A pet toy's tail is a loop of cord with a plush end, and this piece joins the two. It gets chewed, dragged over floors and tugged with 15 N. 200,000 a year.

Everything lies on one axis. From the front come two strands of 1.2 mm braided cord, side by side, 3.6 mm across together. Their ends are tied in a knot of about 5.2 mm. From the back comes the plush tail's stem, 6 mm long and 7.3 to 7.5 mm across, widest at its root. The plush itself starts at about 9.6 mm across and swells to 11 mm. The strands are threaded through before they are knotted, and the join should look like one continuous tail. Keep it light, because the toy has to throw it about.

The knot holds the cord. The mouth's bore is 3.8 mm, enough for both strands but not for a 5.2 mm knot, so a tug pulls the knot into a narrowing cone and the glue only keeps it in place.

Behind the cone the bore opens to 7.4 mm, and to 7.6 mm at the back, where the plush stem is glued in over 6 mm. A tug puts 15 / 140 = 0.1 MPa on that glue. Behind the mouth's rounded edge the bore widens all the way, so one core forms it and draws straight out at the back. The rounding itself flares toward the front, so a short stub in the cavity forms it and meets the core 0.3 mm in.

The outside swells from 5.6 mm at the mouth to 10 mm at the back in a smooth curve that runs into the plush. The walls are about 0.9 to 1.3 mm, which keeps the piece light. The mouth's edges are rounded by 0.3 mm so that they do not saw at the cord.

ABS moulds this cleanly and takes glue well, which polypropylene would not.

CAD program (build123d, mm):

```python
"""Ferrule."""

from build123d import *

FERRULE_OUTSIDE = ((2.8, 0), (4.25, 5.5), (4.8, 10), (5, 15))  # radius, length
FERRULE_INSIDE = ((1.9, 0), (1.95, 1.5), (3.1, 5.5), (3.7, 9), (3.8, 15))

with BuildPart() as ferrule:
    with BuildSketch(Plane.XZ):
        with BuildLine():
            Spline(*FERRULE_OUTSIDE)
            Polyline(FERRULE_OUTSIDE[0], *FERRULE_INSIDE, FERRULE_OUTSIDE[-1])
        make_face()
    revolve(axis=Axis.Z)
    fillet(ferrule.edges().group_by(Axis.Z)[0], 0.3)

result = ferrule.part
```
